The last pinion of a servo drives the output gear with 2.2 N m at stall and turns at 250 rpm. Heights are from the lower bearing's thrust face: the output gear (27 teeth, module 0.6, 25 degrees, shift -0.3) stands 10.8 mm away from 0 to 5.0 mm and turns three times slower, while the 3 mm thick wheel that drives this pinion sits on it from 5.2 to 8.2 mm, above the output gear. Its bronze bearings have 3.00 mm bores, one from 0 down to -1.8 mm with another shaft's end at -1.9, the other from 8.3 to a blind end at 10.3 mm; the yearly need is 1,200.

A 3:1 ratio gives nine teeth. The mesh force is 2.2 / 0.0027 = 815 N, so the part is 420 stainless, hobbed, hardened and ground on its journals and on the tooth tips that centre the driving wheel, whose press is only 0.012 mm. A shift of +0.3 avoids the undercut that nine teeth would have below about +0.2.

Teeth run the whole 8.2 mm between the thrust faces, with 0.1 mm of end play. The lower 5.2 mm is full height, 6.78 mm across, for the output gear. The upper 3.0 mm is topped to 5.88 mm, so the driving wheel can be pressed on from above and seats on the step. No key or cross-hole weakens the 4.26 mm core.

The journals are 2.98 mm across, 1.7 mm long below and 1.9 mm above. Each stops short of what lies beyond its bearing.

The part in build123d (millimetres):

```python
"""Third pinion."""

import math
from build123d import *

STAGE_4 = (0.6, 9, 27, 0.3, -0.3)
PRESSURE_ANGLE, BACKLASH = 25, 0.012  # each tooth is so much thinner
PINION_ADDENDUM, STUB_ADDENDUM = 0.85, 0.1  # modules; the stub is the topped end that is pressed into the wheel
FILLET_H, FILLET_W = 0.45, 0.3  # of the teeth's roots, in modules
END_PLAY = 0.1
FACE_GAP = 0.2
OUTPUT_Z = 28.9
OUTPUT_T = 5
WHEEL_3_T = 3
WHEEL_3_Z = OUTPUT_Z + OUTPUT_T + FACE_GAP
GEARS_TOP_Z = WHEEL_3_Z + WHEEL_3_T
THIRD_JOURNAL_D = 3
JOURNAL_PLAY = 0.02
SMALL_LEAD_IN = 0.1
INSERT_L = 2
BRIDGE_STEP_Z = 27.1
ON_PLANE = (Align.CENTER, Align.CENTER, Align.MIN)


def polar(r, angle):
    return r * math.cos(math.radians(angle)), r * math.sin(math.radians(angle))


def rim(part, z):
    """The outer edges of the faces that lie at height z."""
    return [e for f in part.faces().filter_by(Plane.XY) if abs(f.center().Z - z) < 1e-4 for e in f.outer_wire().edges()]


def round_at(places, d, z0, z1, mode=Mode.SUBTRACT):
    """Round holes (or bosses) from z0 up to z1, in the part that is being built."""
    with Locations(*[(x, y, z0) for x, y in places]):
        Cylinder(d / 2, z1 - z0, align=ON_PLANE, mode=mode)


def turned(*points):
    """The half section of a round piece, from (diameter, z) pairs."""
    with BuildSketch(Plane.XZ) as half:
        with BuildLine():
            Polyline(*[(d / 2, z) for d, z in points], close=True)
        make_face()
    return half.sketch


def tip_d(module, teeth, shift, addendum=1):
    return module * (teeth + 2 * shift + 2 * addendum)


def root_d(module, teeth, shift):
    return module * (teeth + 2 * shift - 2.5)


def flank(module, teeth, shift, outside, thinning):
    """One involute flank from the root's fillet to the tip, as (radius, degrees from the tooth's middle)."""
    a = math.radians(PRESSURE_ANGLE)
    base, start = module * teeth * math.cos(a) / 2, root_d(module, teeth, shift) / 2 + FILLET_H * module
    half = (math.pi / 2 + 2 * shift * math.tan(a) - thinning / module) / teeth + math.tan(a) - a
    rolls = [(r, math.sqrt(max((r / base) ** 2 - 1, 0))) for r in (start + (outside / 2 - start) * k / 4 for k in range(5))]
    return [(r, math.degrees(half - t + math.atan(t))) for r, t in rolls]


def toothed(module, teeth, shift, outside, thinning):
    """The outline of a gear, with a tooth on +X."""
    side, pitch, root = flank(module, teeth, shift, outside, thinning), 360 / teeth, root_d(module, teeth, shift) / 2
    (start, waist), (tip, land) = side[0], side[-1]
    spread = math.degrees(FILLET_W * module / root)
    foot = [(root, waist + spread), (root + 0.3 * FILLET_H * module, waist + 0.35 * spread), (start, waist)]
    with BuildSketch() as gear:
        with BuildLine():
            for at in (k * pitch for k in range(teeth)):
                for way in (-1, 1):
                    ThreePointArc(*[polar(r, at + way * w) for r, w in foot])
                    Spline(*[polar(r, at + way * w) for r, w in side])
                ThreePointArc(polar(tip, at - land), polar(tip, at), polar(tip, at + land))
                Line(polar(root, at + waist + spread), polar(root, at + pitch - waist - spread))
        make_face()
    return gear.sketch


def pinion_d(stage):
    return tip_d(stage[0], stage[1], stage[3], PINION_ADDENDUM)


def stub_d(stage):
    return tip_d(stage[0], stage[1], stage[3], STUB_ADDENDUM)


def pinion_teeth(stage):
    return toothed(stage[0], stage[1], stage[3], pinion_d(stage), BACKLASH)


def pinion(stage, length, stub, bore, below, above):
    """Teeth from 0 to length, and a journal beyond each end. The teeth are topped to a stub at the lower end, or, if stub is negative, the upper."""
    end, way = (0, 1) if stub > 0 else (length, -1)
    top, outside, journal, c = stub_d(stage), 2 * pinion_d(stage), bore - JOURNAL_PLAY, SMALL_LEAD_IN
    with BuildPart() as p:
        extrude(pinion_teeth(stage), length)
        revolve(turned((top - 2 * c, end), (top, end + way * 2 * c), (top, end + stub), (outside, end + stub), (outside, end)), Axis.Z, mode=Mode.SUBTRACT)
        round_at([(0, 0)], journal, -below, length + above, Mode.ADD)
        chamfer(rim(p, -below) + rim(p, length + above), c)
    return p.part


PINION_3 = (STAGE_4, GEARS_TOP_Z - OUTPUT_Z, -WHEEL_3_T, THIRD_JOURNAL_D, OUTPUT_Z - BRIDGE_STEP_Z - END_PLAY, INSERT_L - END_PLAY)

result = pinion(*PINION_3)
```
